- Job: hold one hinge pin of a machine door that carries a geared roller. One lug sits under the lower end plate, one over the upper. The pin's place sets the gear's backlash, so it must be adjustable by a few tenths of a millimetre in every direction and then stay put.
- Datum: the hinge axis, vertical. Pin: 10 mm in diameter, 16 mm long, 10 mm of it standing out toward the door's bush.
- The end plates are 10 mm aluminium, cut away to a 29 mm radius about the axis. Sound plate lies beyond, along one line from the axis.
- Along that line there is room to 69 mm from the axis and 11 mm to each side.
- Under the lower lug, a loose plate hangs 14 mm below the end plate. It rises 8 mm and then rests on the lug.
- Load at the pin: 200 N sideways, 100 N down.
- 600 a year.

The lug has to bridge the cut-out and grip the plate beyond it. It is a flat strip, 77 x 20 mm, with the pin's hole at one end and two M6 threads at 38 and 56 mm. The nearer screw thus stands 9 mm outside the 29 mm opening.

Thickness follows from the hanging plate: 14 - 8 = 6 mm. That is enough for six turns of M6 and for a press fit on 6 mm of the pin.

Adjustment needs no extra part. The screws pass through 6.6 mm holes in the end plate, so the lug shifts 0.3 mm each way before they are tightened. Friction then holds it: 200 N at 47 mm from the screws' middle puts about 620 N on the worse screw, and an M6 clamped with 9 kN holds roughly 1 kN.

S235 is laser-cut and tumbled, then tapped and reamed, so that pin and threads do not depend on the cut edge. It is powder-coated with the holes and the clamped face masked: a coat there creeps, and screws that grip only some 10 mm would soon lose their 9 kN. The end plates must be bare under the lugs and the screw heads too.

The part in build123d (millimetres):

```python
"""Hinge lug. Carries the hinge's pin. It is shifted in the end plate's clearance holes to set the door gear's backlash, and then tightened."""

import math
from build123d import *

HINGE_RADII = (38, 56)
HINGE_T = 6


def sin(degrees):
    return math.sin(math.radians(degrees))


def tan(degrees):
    return math.tan(math.radians(degrees))


def path_edges(corners, closed):
    """Lines through corners (x, y) or (x, y, radius), with an arc at each corner that has a radius."""
    points, stations = [Vector(*c[:2]) for c in corners], []
    for k, corner in enumerate(corners):
        here = points[k]
        if len(corner) < 3 or not corner[2]:
            stations.append([here])
            continue
        back, ahead = (points[k - 1] - here).normalized(), (points[(k + 1) % len(points)] - here).normalized()
        half = back.get_angle(ahead) / 2
        leg, rise = corner[2] / tan(half), corner[2] / sin(half) - corner[2]
        stations.append([here + back * leg, here + (back + ahead).normalized() * rise, here + ahead * leg])
    edges = []
    for station, following in zip(stations, stations[1:] + (stations[:1] if closed else [])):
        if len(station) == 3:
            edges.append(Edge.make_three_point_arc(*station))
        if (following[0] - station[-1]).length > 1e-5:
            edges.append(Edge.make_line(station[-1], following[0]))
    return edges


def outline(*corners):
    """A face in XY from its corners, (x, y) or (x, y, radius)."""
    face = Face(Wire(path_edges(corners, True)))
    return face if face.normal_at().Z > 0 else -face


def oblong(x0, x1, y0, y1, radius=0):
    return outline((x0, y0, radius), (x1, y0, radius), (x1, y1, radius), (x0, y1, radius))


def drill(plane, spots, diameter, depth=None):
    """Holes square to a plane: all the way through, or depth to each side of it."""
    with Locations(plane), Locations(*[tuple(s) for s in spots]):
        Cylinder(diameter / 2, 2 * (depth or 2500), mode=Mode.SUBTRACT)


def plate(face, thickness, *holes):
    """A flat piece on z = 0 with through holes, each group (diameter, spots)."""
    with BuildPart() as piece:
        extrude(face, thickness)
        for diameter, spots in holes:
            drill(Plane.XY, spots, diameter)
    return piece.part


result = plate(oblong(-11, HINGE_RADII[1] + 10, -10, 10, 9), HINGE_T, (10, [(0, 0)]), (6, [(radius, 0) for radius in HINGE_RADII]))
```
